This piece joins a folding rotor arm to a drone's nylon frame. Datum: the arm's axis beside the pivot; x runs outward, y toward the pivot (mm).

- Frame socket: x −13 to −73, 44.4 high, from y −22.2 to +39.2 at its mouth; the +y side closes to +14.4 at x −71. Epoxy fills the gap.
- Two M5 bolts parallel to the pivot at (−26, 8) and (−57, −9), through 8 mm spacers pressed into this piece.
- Pivot: M6 at (0, 32). The arm's ear is 37.4 thick, with a washer squeezed to 1.6 on each side.
- The 40 mm arm folds toward +y by up to 112.5°.
- Locked, a sleeve wedges arm and hinge on a shared cone, radius 26.1 at x 18 to 24.1 at x 60. The arm's half, the knuckle, begins at y 9, and from x 61 outward it is a closed ring.
- A lead's plug needs a 26 mm passage at y −4.
- Thrust: 265 N, 730 out, parallel to the pivot.
- Four corners, two mirrored; 12,000 a year.

Thrust bends the socket's mouth with 265 N × 0.743 m = 197 N m. The answer is a hollow wedge-shaped tenon, 61 × 44 mm at the mouth, with a roof and floor about 4 mm thick. That gives roughly 10,700 mm³ and 18 MPa, low for PA6-GF30. The cradle works harder. Where the sleeve's grip begins, at x 18, it carries 265 N × 0.712 m = 189 N m on about 5,300 mm³, grooves deducted: 36 MPa, a third of the 110 MPa or so that moist PA6-GF30 bears.

In front of a 4 mm flange, a U-shaped cradle receives the tube and forms its share of the cone. Its edges run on into two cheeks, 40.6 mm apart and 5.2 mm thick, for the pivot. The pivot hole is 6.1 mm, a close fit.

All but the pivot's and bolts' holes is drafted along the arm, so tenon and cradle leave the mould in opposite directions; those holes are drilled afterwards. Fourteen grooves thin the cradle's thick root. Inside radii at the flange are only 0.6 mm, because four walls meet there and a larger radius would leave a lump that sinks. The piece is symmetrical about the arm's plane of folding: turned over, it fits the mirrored corners, and one mould serves all four.

The model, in CadQuery:

```python
"""Side hinge."""

import math
import cadquery as cq

PIVOT_OFFSET = 32  # the pivot stands beside the tube
WALL = 3
DRAFT = 1
CORE_DRAFT = 0.6
FLANGE_BACK, FLANGE_FACE, TENON_L, TENON = -13, -9, 58, 44
TENON_FLOOR = FLANGE_FACE - 2.5  # where a tenon's hollow ends
TENON_LEAD_IN = 1
TENON_WIDE, TENON_FLARE = 39, 23.2  # a side tenon is a wedge, so that its socket's core draws straight out of the drone's side, up to 22.5 degrees off the arm
SOCKET_END = TENON_L - FLANGE_BACK
SIDE_BOLTS = [(-26, 8), (-57, -9)]
TENON_HOLE = 7.9
CHEEK = 20.3
CLEVIS = 25.5
CHEEK_R = 10
CHEEK_BLEND = 3
SEAM_Y = 9
FLUTES, FLUTE_PITCH, FLUTE_R, FLUTE_W = 14, 15, 24.7, 3  # the cradle's thick root is ribbed
HINGE_ROOT = 0.6  # inside radii; four walls meet at the flange, and a larger radius leaves a lump that sinks
RING_START = 61
CONE_R, CONE_TIP_R, CONE_END = 26.1, 24.1, 60
SEAM_PLAY = 0.04  # the sleeve squeezes cradle and knuckle edge to edge
HINGE_GROMMET, LEAD_OFFSET = 26, -4  # its hole passes the lead's plug
SLEEVE_START = 18


def tan(degrees):
    return math.tan(math.radians(degrees))


def rectangle(x0, x1, y0, y1, r=0):
    sketch = cq.Sketch().polygon([(x0, y0), (x1, y0), (x1, y1), (x0, y1), (x0, y0)])
    return sketch.vertices().fillet(r) if r else sketch


def drafted(sketch, start, end, angle=CORE_DRAFT):
    """A sketch extruded along X from start to end, narrowing by angle."""
    return cq.Workplane("YZ", origin=(start, 0, 0)).placeSketch(sketch).extrude(end - start, taper=angle)


def flare(x):
    """How far a side tenon reaches toward the pivot's side."""
    return TENON_WIDE + (x - FLANGE_BACK) * tan(TENON_FLARE)


def tenon_section(x):
    half = TENON / 2 + (x - FLANGE_BACK) * tan(CORE_DRAFT)
    return rectangle(-half, flare(x), -half, half, 3)


def cone(x):
    """Radius of the cone on which the sleeve wedges cradle and knuckle together."""
    return CONE_R - (x - SLEEVE_START) * (CONE_R - CONE_TIP_R) / (CONE_END - SLEEVE_START)


def seam(x):
    """Where their edges meet, as y; it leans for the cradle's draft."""
    return SEAM_Y + (RING_START - x) * tan(CORE_DRAFT)


def cradle_section(x, reach):
    """The U that the tube swings into."""
    r = CHEEK + x * tan(CORE_DRAFT)
    return (
        cq.Workplane("YZ", origin=(x, 0, 0))
        .moveTo(0, r)
        .threePointArc((-r, 0), (0, -r))
        .lineTo(reach, -r)
        .lineTo(reach, r)
        .close()
        .val()
    )


reach = PIVOT_OFFSET + CHEEK_R + 1

# The room behind the knuckle's ring
room = (
    cq.Workplane("XY")
    .polyline([
        (FLANGE_BACK, 16),
        (CHEEK_R, 16),
        (CHEEK_R, seam(CHEEK_R)),
        (RING_START - SEAM_Y * tan(DRAFT), SEAM_Y),
        (RING_START + 30 * tan(DRAFT), -30),
        (FLANGE_BACK, -30),
    ])
    .close()
    .extrude(30, both=True)
    .edges(cq.selectors.NearestToPointSelector((CHEEK_R, seam(CHEEK_R), 0)))
    .fillet(CHEEK_BLEND)
    .translate((-SEAM_PLAY, -SEAM_PLAY, 0))
)

# The cradle that the tube swings into, whose edges run on as two cheeks for the pivot; all is drafted along X
piece = (
    cq.Workplane("XY")
    .polyline([
        (FLANGE_FACE, 0),
        (FLANGE_FACE, cone(FLANGE_FACE) - 0.6),
        (CHEEK_R, cone(CHEEK_R)),
        (RING_START + 1, cone(RING_START + 1)),
        (RING_START + 1, 0),
    ])
    .close()
    .revolve(360, (0, 0), (1, 0))
    .intersect(room)
)
flange = drafted(rectangle(-28.5, reach + 1, -CLEVIS - 3, CLEVIS + 3, 2), FLANGE_BACK, FLANGE_FACE, DRAFT)
cheeks = (
    cq.Workplane("XY")
    .polyline([(FLANGE_FACE, 0), (CHEEK_R, 0), (CHEEK_R, reach - 1), (FLANGE_FACE, reach - 0.7)])
    .close()
    .extrude(30, both=True)
    .edges(cq.selectors.NearestToPointSelector((CHEEK_R, reach - 1, 0)))
    .fillet(CHEEK_R - 0.5)
    .intersect(drafted(rectangle(-75, 75, -CLEVIS - 0.05, CLEVIS + 0.05), FLANGE_FACE, 20))
)
tenon = (
    cq.Workplane("YZ", origin=(-SOCKET_END, 0, 0))
    .placeSketch(tenon_section(-SOCKET_END), tenon_section(FLANGE_BACK).moved(cq.Location((0, 0, TENON_L))))
    .loft(ruled=True)
)
piece = piece.union(flange).union(cheeks).union(tenon)
piece = piece.faces("<X").edges().chamfer(TENON_LEAD_IN)

# A box, and beside it the wedge's two webs with a rib between them
tip, half = flare(-SOCKET_END), TENON / 2 - WALL - 0.4
box = drafted(rectangle(-half, tip - 2.2, -half, half, 2.5), -SOCKET_END, TENON_FLOOR)
wedge = drafted(rectangle(tip + 0.8, 60, -half, half, 2.5), -SOCKET_END, FLANGE_BACK)
rib = drafted(rectangle(29, 32, -22, 22), FLANGE_BACK, FLANGE_BACK - 14)
piece = piece.cut(box).cut(wedge.cut(rib))

piece = piece.cut(cq.Solid.makeLoft([cradle_section(x, reach + 2) for x in (FLANGE_FACE, RING_START + 2)], True))

# Round roots behind the flange and along the rib, then in the hollow and on the flange's face
Box = cq.selectors.BoxSelector
behind = Box((FLANGE_BACK - 0.1, -27, -27), (FLANGE_BACK + 0.1, 43, 27))
rib_ends = Box((-28, 28.5, 17), (-14, 32.5, 19)) + Box((-28, 28.5, -19), (-14, 32.5, -17))
piece = piece.edges(behind + rib_ends).fillet(HINGE_ROOT)
piece = piece.edges(Box((TENON_FLOOR - 0.1, -27, -27), (FLANGE_FACE + 0.1, 43, 27))).fillet(HINGE_ROOT)

flute = drafted(rectangle(-30, -FLUTE_R, -FLUTE_W / 2, FLUTE_W / 2, HINGE_ROOT), FLANGE_FACE, RING_START + 2, -CORE_DRAFT)
for k in range(FLUTES):
    piece = piece.cut(flute.rotate((0, 0, 0), (1, 0, 0), FLUTE_PITCH * (k - (FLUTES - 1) / 2)))

grommet = (
    cq.Workplane("YZ", origin=(TENON_FLOOR, LEAD_OFFSET, 0))
    .circle(HINGE_GROMMET / 2)
    .extrude(FLANGE_FACE - TENON_FLOOR, taper=-DRAFT)
)
pivot = cq.Workplane("XY").center(0, PIVOT_OFFSET).circle(6.1 / 2).extrude(30, both=True)
bolts = cq.Workplane("XY").pushPoints(SIDE_BOLTS).circle(TENON_HOLE / 2).extrude(30, both=True)

result = piece.cut(grommet).cut(pivot).cut(bolts)
```
